We need the edge band that closes the gap between a floor robot's 5 mm base plate and its plastic hood. It takes scrapes and holds the hood, which weighs about 1 kg.

Datum: the robot's centre, on top of the base plate; x to the side, y lengthwise. The hood's lower edge lies 14 mm up. The band's outside follows the hood: a circle of radius 263, cut by side flats at x = ±215 and by end arcs of radius 600 that cross the centre line at y = ±250. All corners are rounded to 32.

Each piece covers one half of this outline, on one side of x = 0. Brackets in the hood bear on the band's inside and are made to suit its thickness. Their M4 threads lie at y = ±100, 7 mm up. The wheels run up to x = 197.5. The plate may be drilled anywhere under the band. Dry hall; 1,600 pieces a year.

A band of one constant section suits flat bar, 14 × 8 mm, rolled to the outline. Cutting it from plate would waste nearly the whole middle.

The tightest bends have a mean radius of 28 mm, so the outer skin stretches by 4 / 28 = 14 %. Aluminium 6061 in the T4 temper bears that. In T6 it would be close to cracking.

The 8 mm thickness leaves 2.5 mm of metal on each side of an M3 hole. Five such holes are tapped 8 mm deep from below, so no screw shows on top: one in the middle of the side flat, two on the round parts and two near the ends. The inside face lies at x = 207, which clears the wheel by 9.5 mm.

Two 4.5 mm cross holes let the hood's M4 screws through. Each half stops 0.5 mm short of the centre plane, so scatter in the rolling does not make the ends clash. Powder coating covers the scrapes of bending.

The part in FreeCAD (millimetres):

```python
"""Rim."""

import math
import FreeCAD as App
import Part
from FreeCAD import Vector

BODY_R = 263
BODY_HALF_W = 215
BODY_HALF_L = 250
END_R = 600
CORNER_R = 32
RIM_H, RIM_W, RIM_GAP = 14, 8, 1
SIDE_SCREW_Y = 100
RIM_MID_R = BODY_R - RIM_W / 2
RIM_END_SCREW_X = 30
RIM_END_SCREW_Y = BODY_HALF_L - END_R + math.sqrt((END_R - RIM_W / 2) ** 2 - RIM_END_SCREW_X**2)
RIM_SCREWS = [(BODY_HALF_W - RIM_W / 2, 0), *[(x, s * y) for x, y in [(RIM_END_SCREW_X, RIM_END_SCREW_Y), (RIM_MID_R / math.sqrt(2),) * 2] for s in (-1, 1)]]
RIM_THREAD = 8
CLEAR = {3: 3.4, 4: 4.5, 5: 5.5, 6: 6.6, 10: 11}
PITCH = {3: 0.5, 4: 0.7, 5: 0.8, 6: 1, 10: 1.5}
SIDES = (1, -1)


def pair(spacing, x=0, y=0):
    return [(x + i * spacing / 2, y) for i in SIDES]


def arc(centre, radius, start, end):
    """The shorter arc from start to end."""
    middle = centre + (start + end - centre * 2).normalize() * radius
    return Part.Arc(start, middle, end).toShape()


def end_point(s, inset=0.0):
    """Where the outline meets the gap."""
    x = RIM_GAP / 2
    return Vector(x, s * (BODY_HALF_L - END_R + math.sqrt((END_R - inset) ** 2 - x**2)), 0)


def gap_edge(s):
    """The rim's end face at the gap, in plan."""
    return Part.LineSegment(end_point(s), end_point(s, RIM_W)).toShape()


def outline(inset=0.0):
    """The body's plan at the rim, on the +x side of the gap, from -y to +y."""
    body_r = BODY_R - inset
    end_r = END_R - inset
    corner_r = CORNER_R - inset
    half_w = BODY_HALF_W - inset

    # centres of the corner rounds
    r = BODY_R - CORNER_R
    side_x = BODY_HALF_W - CORNER_R
    side_y = math.sqrt(r**2 - side_x**2)
    d = END_R - BODY_HALF_L
    end_y = ((END_R - CORNER_R) ** 2 - r**2 - d**2) / (2 * d)
    end_x = math.sqrt(r**2 - end_y**2)

    halves = []
    for s in SIDES:
        end_centre = Vector(0, -s * d, 0)
        c1 = Vector(side_x, s * side_y, 0)
        c2 = Vector(end_x, s * end_y, 0)
        p1 = Vector(half_w, s * side_y, 0)
        p2 = c1 * (body_r / r)
        p3 = c2 * (body_r / r)
        p4 = end_centre + (c2 - end_centre) * (end_r / (END_R - CORNER_R))
        halves.append([
            arc(c1, corner_r, p1, p2),
            arc(Vector(0, 0, 0), body_r, p2, p3),
            arc(c2, corner_r, p3, p4),
            arc(end_centre, end_r, p4, end_point(s, inset)),
        ])
    upper, lower = halves
    side = Part.LineSegment(Vector(half_w, -side_y, 0), Vector(half_w, side_y, 0)).toShape()
    return lower[::-1] + [side] + upper


edges = outline() + [gap_edge(1)] + outline(RIM_W)[::-1] + [gap_edge(-1)]
profile = Part.Face(Part.Wire(edges))
rim = profile.extrude(Vector(0, 0, RIM_H))

holes = [Part.makeCylinder(3 / 2, RIM_THREAD + 3 * PITCH[3], Vector(x, y, 0)) for x, y in RIM_SCREWS]
for y, z in pair(2 * SIDE_SCREW_Y, 0, RIM_H / 2):
    holes.append(Part.makeCylinder(CLEAR[4] / 2, RIM_W + 2, Vector(BODY_HALF_W + 1, y, z), Vector(-1, 0, 0)))
rim = rim.cut(holes)

result = rim
Part.show(result)
```
